We want a pallet shuttle's 48 V power gear wired on the bench and dropped in as one unit, 200 times a year. Design what carries it.

It fastens from above to two steel bars, 8 mm wide and 10 mm high, that stand on the floor 284 mm apart between centres. The bay leaves 320 mm across the bars and 140 mm along them, between a gearmotor and a shaft.

It carries these, all with M4 feet:

- two servo drivers, 140 x 34 mm, 90 mm tall, feet 154 mm apart, about 0.6 kg each, with cooling fins on one long side;
- a contactor, 52 x 38 mm, feet 66 mm apart;
- a fuse holder and a busbar, each 56 x 24 mm, feet 70 mm apart;
- a resistor, 28 x 16 mm, feet 40 mm apart.

All feet are 3 mm thick. The vehicle jolts over rail joints. The air is dry inside.

A flat plate is enough. The bars hold it only at its short edges, but 4 mm of steel sags no more than 0.1 mm over the 284 mm between them, under about 3 kg of gear and plate; a jolt of 10 g stresses it to some 60 MPa, a quarter of its yield. I use 4 mm S235: M4 gets more than five threads in it, so every device is screwed from above without nuts. An M4 x 8 screw through a 3 mm foot comes out 1 mm below, well inside the 10 mm under the plate.

The plate is 300 x 126 mm with 6 mm corners. Its four 4.5 mm holes lie 8 mm in from the edges, over the bars' centres.

The two drivers lie side by side at one end, 52 mm apart, which leaves 18 mm of air between them for the fins. The contactor, resistor and busbar fill the other end in three rows, and the fuse, turned 90°, stands at the edge beside them. That makes twelve tapped holes. They are tapped after laser cutting, and zinc plating keeps the threads free of paint.

CAD program (OpenSCAD, mm):

```openscad
// Power plate.

$fn = 96;

MOUNT_L = 300;
MOUNT_W = 126;  // width along the bars
MOUNT_T = 4;
MOUNT_EDGE = 8;
MOUNT_R = 6;
DRIVER_SCREW = 77;
DRIVER_AT = [[55, -25], [55, 27]];
PRECHARGE_SCREW = 20;
PRECHARGE_AT = [-72, -2.5];
CONTACTOR_SCREW = 33;
CONTACTOR_AT = [-72, 30];
POWER_BLOCK_SCREW = 35;
FUSE_AT = [-127, 0];
MINUS_AT = [-72, -28];
CLEAR_M4 = 4.5;
TAP_D = 4;
POWER_TAPS = [
    for (at = DRIVER_AT, s = [-1, 1]) at + [s * DRIVER_SCREW, 0],
    for (s = [-1, 1]) CONTACTOR_AT + [s * CONTACTOR_SCREW, 0],
    for (s = [-1, 1]) FUSE_AT + [0, s * POWER_BLOCK_SCREW],
    for (s = [-1, 1]) MINUS_AT + [s * POWER_BLOCK_SCREW, 0],
    for (s = [-1, 1]) PRECHARGE_AT + [s * PRECHARGE_SCREW, 0]
];
MOUNT_HOLES = [
    for (x = [-1, 1], y = [-1, 1])
        [x * (MOUNT_L / 2 - MOUNT_EDGE), y * (MOUNT_W / 2 - MOUNT_EDGE)]
];

// One size of hole at each of the places.
module holes(d, places) {
    for (p = places)
        translate(p) circle(d = d);
}

// A rectangle with round corners.
module rounded_rectangle(size, radius) {
    offset(r = radius) offset(delta = -radius)
        square(size, center = true);
}

linear_extrude(height = MOUNT_T)
    difference() {
        rounded_rectangle([MOUNT_L, MOUNT_W], MOUNT_R);
        holes(CLEAR_M4, MOUNT_HOLES);
        holes(TAP_D, POWER_TAPS);
    }
```
